- The side rails and rear edge of a folding platform on which the driver of a mini dumper stands.
- Datum: the hinge axis, with the platform let down; x forward, z up.
- It hinges outside a tray 400 mm wide, on one bush of 17 mm diameter and 6.3 mm length at each side.
- A deck plate is welded in between the rails and bears on the tray's rear ends, 22 mm behind the hinge and below it.
- A latch boss of 24 mm diameter sits in the right rail, 40 mm from the hinge, forward and 10 degrees below level.
- The platform folds up by 80 degrees.
- Load: a 100 kg rider, 250 N·m about the hinge.
- Boots are muddy and mustn't slide off the sides or back.
- The ground is 188 mm below the hinge. 500 a year.

One strip can be both rails and the rear edge. I cut it from 4.76 mm S235 and bend it round the deck with four 45-degree bends, which takes the corners off where shins would meet them. It reaches 402 mm behind the hinge.

Along the deck the strip is 32 mm high and stands as a rim round the boots. Toward the hinge it grows to 67 mm. The moment grows that way too: at 32 mm, two strips alone would see 154 MPa under 250 N·m, and at 67 mm they see 35. The extra height also brings the rails up to the hinge, which lies 13 mm above the rim.

The rails run 58 mm past the hinge, to leave metal round the 24.3 mm hole for the latch boss, which only the right one has. Their inner faces clear the tray by 0.7 mm. With the plate's thickness that is 5.5 mm, so the 6.3 mm bushes take the bolts' clamping and the platform stays free to turn.

CAD program (CadQuery, mm):

```python
"""Platform frame."""

from math import cos, radians, sin, sqrt
import cadquery as cq

PLATE = 4.76
BEND = 6  # inside radius of a bend
TRAY_Y = 200
FOLD = 80
LATCH_R = 40
BUSH = (17, 6.3)
LATCH_BOSS = (24, 27)
STEP_L, STEP_Z, STEP_CORNER, STEP_Y = 400, (-45, -13), 45, TRAY_Y + 0.7 + PLATE / 2
STEP_FRONT = 58


def polar(length, angle, start=(0, 0)):
    return start[0] + length * cos(radians(angle)), start[1] + length * sin(radians(angle))


LATCH = polar(LATCH_R, FOLD - 90)

low, high = STEP_Z

# The bent plate, as a closed band that runs on past the front
back = -STEP_L - PLATE / 2
band = (
    cq.Workplane("XY", origin=(back, 0, 0))
    .box(2 * STEP_FRONT - back, 2 * STEP_Y + PLATE, -2 * low, centered=(False, True, True))
    .edges("|Z and <X")
    .chamfer(STEP_CORNER + PLATE * (1 - sqrt(2) / 2))
    .edges("|Z")
    .fillet(BEND + PLATE)
    .faces("|Z")
    .shell(-PLATE)
)

# The side view; a corner's third number is its radius
corners = [
    (-2 * STEP_L, low),
    (STEP_FRONT, low, 6),
    (STEP_FRONT, 22, 12),
    (-45, 22, 20),
    (-120, high, 20),
    (-2 * STEP_L, high),
]
side = (
    cq.Workplane("XZ")
    .polyline([corner[:2] for corner in corners])
    .close()
    .extrude(2 * STEP_Y, both=True)
)
for x, z, radius in corners[1:-1]:
    side = side.edges(cq.selectors.NearestToPointSelector((x, 0, z))).fillet(radius)

bush_hole = cq.Workplane("XZ").circle((BUSH[0] + 0.3) / 2).extrude(2 * STEP_Y, both=True)

# The latch boss passes through the right side only
latch_hole = (
    cq.Workplane("XZ", origin=(LATCH[0], -STEP_Y - PLATE, LATCH[1]))
    .circle(LATCH_BOSS[0] / 2 + 0.15)
    .extrude(-2 * PLATE)
)

result = band.intersect(side).cut(bush_hole).cut(latch_hole)
```
